A robot's yoke has a floor and two upright cheeks, their inner faces 260 mm apart. At the back it needs a member that ties them together and holds the shoulder's end-stop bar.

Measure x from the yoke's middle and height from the floor's top. The bar spans x = 32 to 128 mm, with its underside at 266 mm. Two M12 screws at x = 90 and 116 mm hold it from above, 152.5 mm behind the swivel axis; they are tightened to 60 kN. When the arm runs into its stop, the bar is pushed up or down at x = 52 mm with 25.6 kN, from the drive's peak of 3,900 N m.

Below the bar, arm and crank sweep everything from x = −105 to +72 mm above a height of 145 mm. The cheeks end 165 mm behind the axis. Build quantity is 150 a year.

Under the bar, only the strip beyond x = 72 mm is free, so the wall is L-shaped: 105 mm high across the yoke, with a stem at one end up to 266 mm. The stem runs from x = 78 to 130 mm. That clears the arm by 6 mm and lets its outer edge be welded to the cheek.

I cut it by laser from 25 mm S235. If the stem stood alone, the stop force 52 mm off its middle would give 25,600 × 52/11,267 + 25,600/1,300 = 138 MPa, and the cheek weld lowers that. An 8 mm radius eases the inner corner.

The bar pries on its inner screw with about 47 kN, below the 60 kN of tightening. Both M12 threads are 28 mm deep, 2.3 diameters, because mild steel threads need the length.

The model, in build123d:

```python
"""Rear wall, drawn lying flat: x runs from the yoke's middle, y is the height above the floor's top, and z runs forward from the wall's back face, 165 behind the swivel axis."""

import math
from typing import NamedTuple
from build123d import *

SHOULDER_Z = 1410
CHEEK_X = 130
FLOOR_Z = 1095
FLOOR_T = 20
CHEEK_DOWN = SHOULDER_Z - FLOOR_Z - FLOOR_T
WALL_T = 25
REAR_WALL_H = 105
BAR_Z = (-29, 7)
BAR_BOLTS = (90, 116)
STEM_X = 78
G_EIGHTH = 9.73  # G1/8 pipe thread
SLOT_RUN = 1  # a dowel that only clocks stands in a slot so much longer than wide
DRESSED_EDGE = 0.3
PITCH = {3: 0.5, 4: 0.7, 5: 0.8, 6: 1, 8: 1.25, 10: 1.5, 12: 1.75, 16: 2, 20: 2.5, G_EIGHTH: 0.907}
UP = (0, 0, 1)


def polar(length, degrees):
    return length * math.cos(math.radians(degrees)), length * math.sin(math.radians(degrees))


class Holes(NamedTuple):
    """Like holes: their mouths, the way out of the metal, diameter and depth. Threads are drawn at the major diameter."""
    at: list
    d: float
    deep: float
    kind: str = "drilled"  # drilled, tapped, reamed, bored (a seat), milled, slotted, or cut by the laser
    out: tuple = UP
    blind: bool = False
    sink: tuple = ()  # counterbore: diameter, depth
    cone: float = 0  # countersink or lead-in: diameter
    pitch: float = 0  # if not coarse

    @property
    def lead(self):
        return self.pitch or PITCH[self.d]

    @property
    def drill_d(self):
        return {"tapped": lambda: round((self.d - self.lead) * 10 + 0.01) / 10, "reamed": lambda: self.d - 0.2}.get(self.kind, lambda: self.d)()

    @property
    def drill_deep(self):
        return self.deep + (3 * self.lead if self.kind == "tapped" else 2 if self.kind == "reamed" else 0) * self.blind

    def places(self, lift=0):
        """Where the screws' heads bear."""
        return [Plane(origin=p, z_dir=self.out).location * Pos(0, 0, lift - (self.sink[1] if self.sink else 0)) for p in self.at]

    def slot(self, width):
        """The outline of a slotted hole, in the plane of its mouth."""
        (x, y, z), = self.at
        with BuildSketch(Plane(origin=(x, y, z), x_dir=(x, y, 0), z_dir=self.out)) as mouth:
            SlotCenterToCenter(SLOT_RUN, width)
        return mouth.sketch

    def cutter(self):
        r, core = self.d / 2, self.drill_d / 2
        mouth = self.sink[0] / 2 if self.sink else r
        side = [(self.cone / 2, 0), (mouth, mouth - self.cone / 2)] if self.cone else [(mouth, 0)]
        if self.sink:
            side += [(mouth, -self.sink[1]), (r, -self.sink[1])]
        side.append((r, -self.deep))
        pointed = self.blind and self.kind in ("drilled", "tapped", "reamed")
        if pointed and core < r:
            side += [(core, -self.deep), (core, -self.drill_deep)]
        tip = -self.drill_deep - core * math.tan(math.radians(20)) * pointed
        return Solid.revolve(Face(Wire.make_polygon([(x, 0, z) for x, z in [(0, 0), *side, (0, tip)]])), 360, Axis.Z)


def drill(*rows):
    """Cuts rows of holes from the part that is being built."""
    for row in rows:
        if row.kind == "slotted":
            extrude(row.slot(row.d), -row.deep, mode=Mode.SUBTRACT)
            extrude(row.slot(row.cone), (row.d - row.cone) / 2, taper=45, mode=Mode.SUBTRACT)
        else:
            with Locations(*[Plane(origin=p, z_dir=row.out).location for p in row.at]):
                add(row.cutter(), mode=Mode.SUBTRACT)


def outline(*points):
    """A face through corners (x, y) or (x, y, radius), anticlockwise."""
    with BuildSketch() as sketch:
        Polygon(*[p[:2] for p in points], align=None)
        for x, y, radius in [p for p in points if len(p) == 3]:
            fillet(sketch.vertices().sort_by_distance((x, y, 0))[0], radius)
    return sketch.sketch


def plate(face, thickness, windows=(), holes=(), edge=0):
    with BuildPart() as piece:
        extrude(face, thickness, dir=UP)
        for opening in windows:
            extrude(opening, thickness, dir=UP, mode=Mode.SUBTRACT)
        if edge:
            chamfer(piece.faces().filter_by(Plane.XY).edges(), edge)
        drill(*holes)
    return piece.part


STEM_H = CHEEK_DOWN + BAR_Z[0]
REAR_WALL_HOLES = [Holes([(x, STEM_H, WALL_T / 2) for x in BAR_BOLTS], 12, 28, "tapped", (0, 1, 0), True)]


def make_rear_wall():
    side = outline((-CHEEK_X, 0), (CHEEK_X, 0), (CHEEK_X, STEM_H), (STEM_X, STEM_H), (STEM_X, REAR_WALL_H, 8), (-CHEEK_X, REAR_WALL_H))
    return plate(side, WALL_T, holes=REAR_WALL_HOLES, edge=DRESSED_EDGE)


def side(y, z, angle=0, x=0):
    """A side plane: its z is the robot's x, its x runs at angle above the robot's y."""
    return Plane(origin=(x, y, z), x_dir=(0, *polar(1, angle)), z_dir=(1, 0, 0)).location


def lift(z):
    return Pos(0, 0, z)


result = make_rear_wall()
```
